- Two of these, 54 mm apart, hold the root of each arm of a spraying drone between two deck plates.
- Datum: the arm's axis, level, midway between the plates.
- Arm: aluminium tube, 40 mm outside, with a 4.1 mm hole on top at the inner clamp, to fix its angle.
- Plates: inner faces 28 mm above and below the axis, each with 4.5 mm holes 27 mm to either side.
- The tube slides in from outboard while the upper plate is off. Its angle is fixed then; the grip must come as that plate is screwed down.
- Load: 150 N of lift, 708 mm from the drone's middle. The clamps stand at 96 and 150 mm, so the outer one takes 150 × 612 / 54 = 1.7 kN.
- Room: 14 mm along the tube, 36 mm to either side.
- 8,000 a year, all alike.

The same screws should hold the plate and grip the tube, so one side of the ring is slit. There, the upper plate's M4 screw passes a 4.5 mm hole in the upper half and threads into the lower half. Tightening it closes the 1.5 mm slit. The other post has plain M4 threads at top and bottom.

I cut the outline from 10 mm plate of 6061-T6 by laser, then bore and slit it on the mill, because a laser-cut bore isn't true enough to grip a tube. At 1.7 kN the 9 mm of full bore bears 1,700 / (40 × 9) = 4.7 MPa.

The ring is 5.5 mm thick. Its top lies 2.5 mm below the plate, room for the 2.2 mm head of an M4 button screw that keys the tube. Every clamp has that thread, so there is only one kind. A 1 mm chamfer on the outboard side leads the tube in.

CAD program (build123d, mm):

```python
"""Root clamp."""

from math import radians, tan
from typing import NamedTuple
from build123d import *

DECK_GAP = 56
CLAMP_T = 10
CLAMP_R = 25.5
CLAMP_POST = 27
CLAMP_LEAD = 1
SLIT = 1.5
TUBE_D = 40
KEY_D = 4
ADD = Mode.ADD
CUT = Mode.SUBTRACT
X = Vector(1, 0, 0)
Z = Vector(0, 0, 1)
PITCH = {3: 0.5, 4: 0.7, 5: 0.8, 6: 1}


class Drilling(NamedTuple):
    """A drilled hole. With thread, it is tapped so deep and d is the thread's size."""
    at: VectorLike
    along: Vector
    d: float
    depth: float
    thread: float = 0
    countersink: float = 0


def outline(points, plane=Plane.XY, r=0):
    area = sum(a[0] * b[1] - a[1] * b[0] for a, b in zip(points, [*points[1:], points[0]]))
    with BuildSketch(plane) as sketch:
        Polygon(*(points if area > 0 else points[::-1]), align=None)
        if r:
            fillet(sketch.vertices(), r)
    return sketch.sketch


def peg(at, along, d, length, mode=ADD, draft=0):
    plane, tip = Plane(Vector(at), z_dir=along), d / 2 - length * tan(radians(draft))
    add(Solid.make_cone(d / 2, tip, length, plane) if draft else Solid.make_cylinder(d / 2, length, plane), mode=mode)


def drill(holes):
    for h in holes:
        r = (h.d - PITCH[h.d] if h.thread else h.d) / 2
        mouth = [(h.countersink / 2, 0), (r, h.countersink / 2 - r)] if h.countersink else [(r, 0)]
        if h.thread:
            mouth = [(h.d / 2, 0), (h.d / 2, h.thread), (r, h.thread)]
        plane = Plane(Vector(h.at), z_dir=h.along)
        section = Plane(plane.origin, plane.x_dir, -plane.y_dir)
        revolve(outline([(0, 0), *mouth, (r, h.depth), (0, h.depth + 0.6 * r)], section), Axis(plane.origin, h.along), mode=CUT)


ROOT_CLAMP_HOLES = [*(Drilling((0, y, -DECK_GAP / 2), Z, 4, 12, 9.5) for y in (-CLAMP_POST, CLAMP_POST)),
                    Drilling((0, -CLAMP_POST, DECK_GAP / 2), -Z, 4, 12, 9.5), Drilling((0, CLAMP_POST, DECK_GAP / 2), -Z, 4.5, DECK_GAP / 2),
                    Drilling((0, CLAMP_POST, -SLIT / 2), -Z, 4, 17, 11), Drilling((0, 0, CLAMP_R), -Z, KEY_D, 9, 7.5)]


def root_clamp_section(bore=TUBE_D):
    with BuildSketch() as section:
        Circle(CLAMP_R)
        with Locations((-CLAMP_POST, 0), (CLAMP_POST, 0)):
            Rectangle(8.5, DECK_GAP)
        fillet(section.vertices(), 1.5)
        Circle(bore / 2, mode=CUT)
    return section.sketch


with BuildPart() as part:
    extrude(Plane.YZ * root_clamp_section(), CLAMP_T / 2, both=True)
    peg((CLAMP_T / 2, 0, 0), -X, TUBE_D + 2 * CLAMP_LEAD, 2 * CLAMP_LEAD, CUT, 45)
    with Locations((0, CLAMP_POST, 0)):
        Box(CLAMP_T, 20, SLIT, mode=CUT)
    drill(ROOT_CLAMP_HOLES)

result = part.part
```
